- Draws together the inner rings of two taper roller bearings on a fixed Ø25 stub in a robot's elbow.
- The outer bearing's inner ring is Ø25 x Ø35 at its end face, with a 0.5 mm chamfer at the bore. The stub ends 1 mm below that face and has one central M6 thread.
- The screw pulls with about 10 kN; a ground spacer between the bearings sets their play.
- A cap turns round the part with the linkage. Its inside is Ø36 and 10 mm deep from the ring's face. Nothing may touch it, the screw's head included.
- Grease all round. One per robot, 200 a year.

A thick washer does this job. It bridges the 1 mm gap over the stub, so all of the screw's pull goes into the bearing rings.

The disc is Ø30. It bears on the ring over a band about 2 mm wide, some 175 mm², so 10 kN presses with 57 MPa. It stays 3 mm clear of the turning cap all round.

The cap is only 10 mm deep, so the screw is countersunk. At 8 mm thick the disc has about 4.5 mm of steel left under the countersink and 2 mm of air above the flush head.

It is turned from C45 bar and parted off. The face on the ring is ground flat, because a tilted plate would load the bearing on one side.

The part in build123d (millimetres):

```python
"""End plate."""

import math
from typing import NamedTuple
from build123d import *

def sin(angle):
    return math.sin(math.radians(angle))


def tan(angle):
    return math.tan(math.radians(angle))


def facing(origin, out, x=None):
    """A working face: its normal points out of the metal."""
    return Plane(origin, x_dir=x or ((0, 1, 0) if abs(out[0]) > 0.99 else (1, 0, 0)), z_dir=out)


def top(z):
    return facing((0, 0, z), (0, 0, 1))


class Holes(NamedTuple):
    """A pattern of holes in a face. A tapped one is drawn at its major diameter."""
    face: Plane
    at: list
    d: float
    depth: float
    kind: str = "drill"  # drill, tap or ream
    blind: bool = False
    head: tuple = (0, 0)  # counterbore: diameter, depth
    sink: float = 0  # countersink diameter
    fine: float = 0  # pitch of a fine thread

    @property
    def pitch(self):
        return self.fine or PITCH[self.d]

    @property
    def core(self):
        """The drill's diameter."""
        return {"drill": self.d, "ream": self.d - 0.2, "tap": self.kind == "tap" and round((self.d - self.pitch) * 10 + 0.01) / 10}[self.kind]

    @property
    def drilled(self):
        """Depth of the drill's full diameter."""
        return self.depth + self.blind * (2 * self.pitch if self.kind == "tap" else self.kind == "ream")

    def seats(self, lift=0):
        """Where the screws' heads bear."""
        return [self.face.location * Pos(x, y, lift - self.head[1]) for x, y in self.at]


PITCH = {3: 0.5, 4: 0.7, 5: 0.8, 6: 1, 8: 1.25, 10: 1.5, 12: 1.75, 14: 2}
CLEAR = {3: 3.4, 4: 4.5, 5: 5.5, 6: 6.6, 8: 9, 10: 11, 14: 15.5}
DRILL_POINT = 140
LEAD = 0.5  # lead-in chamfer
END_PLATE = (30, 8)


def corner_path(corners):
    """Corners (x, y), or (x, y, radius), or (x, y, -chamfer), as runs of one point, two (a chamfer) or three (an arc)."""
    runs = []
    for before, here, after in zip([corners[-1], *corners], corners, [*corners[1:], corners[0]]):
        p, size = Vector(*here[:2]), here[2] if len(here) > 2 else 0
        a, b = (Vector(*before[:2]) - p).normalized(), (Vector(*after[:2]) - p).normalized()
        half = a.get_angle(b) / 2
        if size > 0:
            runs.append([p + a * (size / tan(half)), p + (a + b).normalized() * (size / sin(half) - size), p + b * (size / tan(half))])
        else:
            runs.append([p - a * size, p - b * size] if size else [p])
    return runs


def outline(corners):
    """The face inside corner_path, looking along +z."""
    if sum(a[0] * b[1] - a[1] * b[0] for a, b in zip(corners, [*corners[1:], corners[0]])) < 0:
        corners = corners[::-1]
    runs, edges = corner_path(corners), []
    for run, following in zip(runs, [*runs[1:], runs[0]]):
        if len(run) > 1:
            edges.append(Edge.make_line(*run) if len(run) == 2 else Edge.make_three_point_arc(*run))
        if (following[0] - run[-1]).length > 1e-6:
            edges.append(Edge.make_line(run[-1], following[0]))
    return Face(Wire(edges))


def turn(corners, about=Plane.XY, mode=Mode.ADD):
    """Revolves corners (radius, height) about a plane's normal."""
    revolve(Plane(about.origin, about.x_dir, -about.y_dir) * outline(corners), Axis(about.origin, about.z_dir), mode=mode)


def cutter(corners):
    return Solid.revolve(Plane.XZ * outline(corners), 360, Axis.Z)


def drill(*patterns):
    for holes in patterns:
        r, (head_d, head_depth) = holes.d / 2, holes.head
        mouth = [(head_d / 2, 0), (head_d / 2, -head_depth), (r, -head_depth)] if head_d else [(holes.sink / 2, 0), (r, r - holes.sink / 2)] if holes.sink else [(r, 0)]
        end = [(r, -holes.depth), (0, -holes.depth)]
        if holes.blind:
            step = [(r, -holes.depth), (holes.core / 2, -holes.depth)] if holes.kind != "drill" else []
            end = [*step, (holes.core / 2, -holes.drilled), (0, -holes.drilled - holes.core / 2 / tan(DRILL_POINT / 2))]
        tool = cutter([(0, 0), *mouth, *end])
        add([holes.face.location * Pos(x, y) * tool for x, y in holes.at], mode=Mode.SUBTRACT)


END_PLATE_PROFILE = [(0, 0), (END_PLATE[0] / 2, 0), (END_PLATE[0] / 2, END_PLATE[1], -LEAD), (0, END_PLATE[1])]
END_PLATE_HOLE = Holes(top(END_PLATE[1]), [(0, 0)], CLEAR[6], END_PLATE[1], sink=13.5)

with BuildPart() as plate:  # draws the inner rings of the two bearings together
    turn(END_PLATE_PROFILE)
    drill(END_PLATE_HOLE)

result = plate.part
```
